To hold an action camera on its seat under a drone, this part passes over its front. The camera is 41 high and 21 deep. Datum: the middle of its back, z forward, y up.

On the front, the lens begins at x = 4.3 and a display ends at x = -11.3, and both must stay free. Two status lights, 2 mm across, stand at (-10.2, -8) and (-10.2, -13.6). The seat's face lies at z = -2. It is a rounded slot 57 high and 50 wide, with 2.2 mm screws at (-4.6, ±25.2) that go 6.5 deep and are 9.5 long. A foam pad behind the camera pushes it forward with about 40 N when squeezed to 2 mm. Owners take it off with a screwdriver to remove the camera. Production is 20,000 a year, one for each aircraft.

Between display and lens there are 15.6 mm. I make a saddle 15 mm wide at the seat that narrows to 13 mm at the camera's front. It leaves 1 mm to the lens and 1.6 mm to the display. Its edge, at x = -9.7, covers 0.5 mm of each status light; about four fifths of each light stays in view.

It is a 2 mm ABS moulding with 0.15 mm of play above and below the camera. The feet seat hard on the seat's face, so the foam sets the squeeze and not the screwdriver. Each leg pulls with 20 N. If the 40 N were spread evenly over the 41 mm front, the band would see 24 MPa. The stiff camera bears mostly near the corners, so the real stress is lower.

The feet are 3 mm thick, which leaves 6.5 mm of screw in the seat, and their ends follow the seat's rounded outline. The legs open slightly toward the feet, so the mould's core draws out between them.

The part in CadQuery (millimetres):

```python
"""Camera strap. A saddle round the camera, between lens and display. Its feet are screwed down on the cradle, and the pad behind the camera gives the squeeze."""

import math
import cadquery as cq

DRAFT = 1
CLEAR_D = 2.5
CAMERA = (59, 21, 41)
CRADLE_W = 50
CRADLE_H = 57
CRADLE_FACE = -2
STRAP_X, STRAP_W, STRAP_T = -3.2, 15, 2
STRAP_FOOT, STRAP_SCREW = 3, (-4.6, 25.2)
STRAP_INNER, STRAP_TAPER = CAMERA[2] / 2 + 0.15, 2.5  # the legs widen so that the core draws


def tan(degrees):
    return math.tan(math.radians(degrees))


STRAP_SCREWS = [(STRAP_SCREW[0], way * STRAP_SCREW[1]) for way in (-1, 1)]

inner, depth = STRAP_INNER, CAMERA[1]
high = depth + STRAP_T + 1 - CRADLE_FACE
instep = CRADLE_FACE + STRAP_FOOT
half = [
    (inner + 0.25, CRADLE_FACE),
    (CRADLE_H / 2, CRADLE_FACE),
    (CRADLE_H / 2, instep),
    (inner + STRAP_T + 0.2, instep),
    (inner + STRAP_T - 0.05, depth + STRAP_T),
]
strap = (
    cq.Workplane("YZ", origin=(STRAP_X, 0, 0))
    .polyline(half + [(-y, z) for y, z in half[::-1]] + [(-inner, depth), (inner, depth)])
    .close()
    .extrude(STRAP_W / 2, both=True)
    .edges("|X and >Z")
    .fillet(STRAP_T)
)

top_w = STRAP_W - 2 * high * tan(STRAP_TAPER)
sides = (
    cq.Workplane("XZ", origin=(STRAP_X, 0, CRADLE_FACE))
    .polyline([(-STRAP_W / 2, 0), (STRAP_W / 2, 0), (top_w / 2, high), (-top_w / 2, high)])
    .close()
    .extrude(CAMERA[2], both=True)
)

# the feet follow the cradle's rim
rim = (
    cq.Workplane("XY", origin=(0, 0, CRADLE_FACE))
    .slot2D(CRADLE_H - 0.2, CRADLE_W - 0.2, 90)
    .extrude(high, taper=DRAFT)
)

screws = (
    cq.Workplane("XY", origin=(0, 0, CRADLE_FACE))
    .pushPoints(STRAP_SCREWS)
    .circle(CLEAR_D / 2)
    .extrude(STRAP_FOOT, taper=-DRAFT)
)

result = strap.intersect(sides).intersect(rim).cut(screws)
```
